This link joins a crank's knee pin to a ball under a moving plate, with 75 mm between the pin's axis and the ball's centre. At the knee it holds two flanged bearings, 4 x 8 x 3 mm, with 9.2 x 0.6 mm flanges and their outer faces 8.2 mm apart; they must turn freely without preload. The ball's stud has an M4 thread from 10.3 to 21 mm from the ball's centre, with a 3.2 mm lock nut. The length must be adjustable at assembly, and the stud locked with ordinary spanners. The load is 6.2 N along the link, either way, and the link should be light. Production is 30 a year.

Most of the link is round, so I turn it from 14 mm aluminium 6061-T6 bar and then mill the eye and the spanner flats. The eye is 12 mm across and 6.9 mm thick. Its diagonal is 13.8 mm, which just fits the bar.

The bearings are bonded into an 8.03 mm bore, because a press fit would squeeze their thin rings. Their flanges stand 0.05 mm off the eye's faces, so the bearings can be clamped to their own spacing while the compound sets. A groove 1.2 mm wide in the middle catches the surplus.

The shank is 5 mm. At 6.2 N its stress is only 0.3 MPa, so handling matters more than load. The head is 11 mm across with flats 9 mm apart, and ends 13.5 mm from the ball's centre. The stud enters 7.5 mm and the thread is 10 mm deep. The lock nut fills the 3.2 mm of thread left outside, so the length is set mostly outward: 1.5 mm out still leaves 6 mm of thread in the head. Inward I allow 0.7 mm, one turn, which leaves 2.5 mm of thread in the nut; further in, the nut runs off the thread.

CAD program (build123d, mm):

```python
"""Link. The origin is the middle of the eye, z is the knee pin's axis, and x runs to the ball, whose centre is at x = 75."""

import math
from build123d import *

M2, M3, M4, M6 = 2, 3, 4, 6
PITCH = {M2: 0.4, M3: 0.5, M4: 0.7, M6: 1}
LEAD_IN = 0.3
DRILL_POINT = 140
EYE_D, EYE_W, EYE_BLEND, EYE_NECK = 12, 6.9, 4.5, 5.6
EYE_BORE = 8.03
GLUE_GROOVE = (8.8, 1.2)  # across, wide: takes three times the compound that the two rings wipe ahead of them
LINK_BAR, SHANK_D, SHANK_FROM, SHANK_TO, FLARE_R = 14, 5, 10, 36, 6.5
HEAD_D, HEAD_FROM, HEAD_TO, HEAD_CHAMFER = 11, 41, 61.5, 0.4
FLATS, FLATS_TO, FLATS_BLEND = 9, 55.5, 1
STUD_THREAD, STUD_DRILL = 10, 13  # depths
DOWN = (Align.CENTER, Align.CENTER, Align.MAX)


def nearest(sketch, *points):
    return [sketch.vertices().sort_by_distance((*p, 0))[0] for p in points]


def point_length(d):
    return d / 2 / math.tan(math.radians(DRILL_POINT / 2))


def blind_hole(d, depth, lead_in=LEAD_IN):
    """A drilled hole from z = 0 down, with its chamfer and the drill's point."""
    with BuildPart() as hole:
        with BuildSketch(Plane.XZ):
            Polygon((0, 0), (0, -depth - point_length(d)), (d / 2, -depth), (d / 2, -lead_in), (d / 2 + lead_in, 0), align=None)
        revolve(axis=Axis.Z)
    return hole.part


def countersink(d):
    """The lead-in of a hole whose mouth is at z = 0."""
    with BuildPart() as cone:
        Cone(d / 2, d / 2 + LEAD_IN, LEAD_IN, align=DOWN)
    return cone.part


def link_profile():
    """The turned blank, as radius over length."""
    shank, head, blank = SHANK_D / 2, HEAD_D / 2, LINK_BAR / 2
    flare = shank + FLARE_R - math.sqrt(FLARE_R**2 - (HEAD_FROM - SHANK_TO) ** 2)
    with BuildSketch() as sketch:
        with BuildLine():
            Polyline((HEAD_TO, 0), (-blank, 0), (-blank, blank), (SHANK_FROM - blank + shank, blank))
            RadiusArc((SHANK_FROM - blank + shank, blank), (SHANK_FROM, shank), shank - blank)
            Line((SHANK_FROM, shank), (SHANK_TO, shank))
            RadiusArc((SHANK_TO, shank), (HEAD_FROM, flare), -FLARE_R)
            Polyline((HEAD_FROM, flare), (HEAD_FROM + head - flare, head), (HEAD_TO - HEAD_CHAMFER, head), (HEAD_TO, head - HEAD_CHAMFER), (HEAD_TO, 0))
        make_face()
    return sketch.sketch


def eye_outline():
    with BuildSketch() as sketch:
        Circle(EYE_D / 2)
        Rectangle(SHANK_FROM, EYE_NECK, align=(Align.MIN, Align.CENTER))
        fillet(nearest(sketch, (EYE_D / 2, EYE_NECK / 2), (EYE_D / 2, -EYE_NECK / 2)), EYE_BLEND)
    return sketch.sketch


with BuildPart() as eye_waste:
    with Locations((SHANK_FROM - 1, 0)):
        Box(2 * LINK_BAR, 2 * LINK_BAR, 2 * LINK_BAR, align=(Align.MAX, Align.CENTER, Align.CENTER))
    extrude(eye_outline(), EYE_W / 2, both=True, mode=Mode.SUBTRACT)
with BuildPart() as flat_waste:
    with Locations((SHANK_TO, 0, FLATS / 2)):
        Box(FLATS_TO - SHANK_TO, HEAD_D, HEAD_D, align=(Align.MIN, Align.CENTER, Align.MIN))
    fillet(flat_waste.edges().group_by(Axis.Z)[0].sort_by(Axis.X)[-1], FLATS_BLEND)
with BuildPart() as link:
    revolve(link_profile(), Axis.X)
    add(eye_waste.part, mode=Mode.SUBTRACT)
    Hole(EYE_BORE / 2)
    Cylinder(GLUE_GROOVE[0] / 2, GLUE_GROOVE[1], mode=Mode.SUBTRACT)
    for side in (0, 180):
        with Locations(Rot(side, 0, 0)):
            add(flat_waste.part, mode=Mode.SUBTRACT)
            with Locations((0, 0, EYE_W / 2)):
                add(countersink(EYE_BORE), mode=Mode.SUBTRACT)
    with Locations(Plane.YZ.offset(HEAD_TO)):
        add(blind_hole(M4 - PITCH[M4], STUD_DRILL), mode=Mode.SUBTRACT)
        Hole(M4 / 2, STUD_THREAD)

result = link.part
```
